In the power-factor stage of a 1 kW supply, this diode passes the choke's current into a 394 V link each time the switch opens.

Requirements:
- 2.6 A on average, with the choke current never falling to zero at full load.
- Heat at most 5 W, into an earthed heat sink through a 0.25 mm pad.
- The sink stands upright on the board, with an M3 thread for this part 19.25 mm above it.
- Transistors stand on both sides, with 14.4 mm between them and the thread near the middle.
- 2.5 mm of insulation distance to the earthed screw and sink.
- The board is drilled to suit.
- Yearly need: 100,000.

The current is still flowing when the switch closes again, so an ordinary diode would conduct backwards for a moment and heat both itself and the switch. A silicon-carbide type hardly does, so I buy one, rated 600 V and 6 A: 1.5 times the link's voltage and over twice the average current. At about 1.5 V drop it loses 2.6 x 1.5 = 4 W.

The larger TO-247 package is 15.8 wide and does not fit between the transistors. A TO-220 is 10.2 wide and leaves about 2 on each side. I take the fully moulded version, whose back and screw hole are plastic, so the earthed screw needs no insulating bush.

The hole is 3.2, for the M3 screw, through a 2.6 thick tab. With it on the thread, the body stands 6.65 above the board. Only the two outer leads are there, 5.08 apart, which keeps the two voltages well separated at the board.

The part in FreeCAD (millimetres):

```python
"""Boost diode."""

import FreeCAD as App
import Part
from FreeCAD import Vector

BOARD_T = 1.6
SINK_H = 33.6
FIN_T, FIN_PITCH, FINS = 1.2, 5.5, 5
FIN_GAPS = [SINK_H - FIN_T / 2 - FIN_PITCH * (i + 0.5) for i in range(FINS - 1)]
TO220_Z = FIN_GAPS[2]
TO220_TAB = 2.6
LEAD_OUT = 1.5
TO220_LEADS = [(-3, y) for y in (2.54, 0, -2.54)]

leads = TO220_LEADS[::2]

foot = TO220_Z - 12.6
body = Part.makeBox(4.7, 10.2, 9.2, Vector(-4.7, -10.2 / 2, foot))
tab = Part.makeBox(TO220_TAB, 10.2, 15.9, Vector(-TO220_TAB, -10.2 / 2, foot))
hole = Part.makeCylinder(
    1.6, TO220_TAB, Vector(-TO220_TAB, 0, TO220_Z), Vector(1, 0, 0)
)
tab = tab.cut(hole)
pins = [
    Part.makeBox(
        0.5,
        0.8,
        BOARD_T + LEAD_OUT + foot,
        Vector(x - 0.5 / 2, y - 0.8 / 2, -BOARD_T - LEAD_OUT),
    )
    for x, y in leads
]

result = body.multiFuse([tab] + pins).removeSplitter()
Part.show(result)
```
